Under a quadcopter's belly, four M3 x 14 socket-head screws clamp the arms. Each needs a piece under its head that spreads the clamp over the plate and shields the head when the craft scrapes the ground.

- Screw head: 5.5 mm across, 3 mm high, turned by a hex key from below.
- Plate: aluminium, 2.28 mm thick, with a 3.2 mm hole. Its nearest edge is 5.8 mm from the hole's centre.
- Thread: from the plate's lower face, the screw must reach at least 11.8 mm up to fill its nut.
- Neighbouring parts leave 6 mm of height below the plate. Another screw's head, 5.7 mm across, sits under the plate with its centre 8.25 mm from the hole's.
- Clamp: about 1 kN, plus 122 N from the arm in flight.

Grass, dust and damp are normal. Four per craft make 1,200 a year.

Round, small and needed by the thousand, this is a job for bar stock in the lathe: 6061-T6, parted off complete and anodised against damp.

The base is 10.5 mm across, which stays inside the plate's edge and clears the next screw's head by 0.15 mm. It bears on 78 mm², so 1 kN gives 13 MPa on the plate. The bare screw head would give about 64 MPa on its 16 mm².

The head sits in a 5.7 mm counterbore on a 1.7 mm floor. That leaves 12.3 mm of screw above the plate's lower face, enough to fill the nut. The head then ends 4.7 mm below the plate. At 4.5 mm high the piece would leave the last 0.2 mm of it proud, and flat ground would scrape the head before the guard. So the piece is 5 mm high, which sinks the head by 0.3 mm, keeps the socket easy to reach and still fits the 6 mm below the plate.

The outside tapers from a 0.6 mm rim to 7 mm at the tip, so grass and stones slide off. At the tip the wall is 0.65 mm, which is enough for a guard that carries no clamp.

The model, in CadQuery:

```python
"""Cone washer. Drawn upside down: z = 0 is the face against the plate, and z runs down from it, toward the ground."""

import cadquery as cq

M3_HOLE = 3.2
CONE_D, CONE_RIM, CONE_TOP, CONE_H, CONE_SEAT, CONE_BORE = 10.5, 0.6, 7, 5, 1.7, 5.7  # the height sinks the screw's head by 0.3


def make_cone_washer():
    return (
        cq.Workplane("XZ")
        .polyline([
            (M3_HOLE / 2, 0),
            (CONE_D / 2, 0),
            (CONE_D / 2, CONE_RIM),
            (CONE_TOP / 2, CONE_H),
            (CONE_BORE / 2, CONE_H),
            (CONE_BORE / 2, CONE_SEAT),
            (M3_HOLE / 2, CONE_SEAT),
        ])
        .close()
        .revolve(360, (0, 0, 0), (0, 1, 0))
    )


result = make_cone_washer()
```
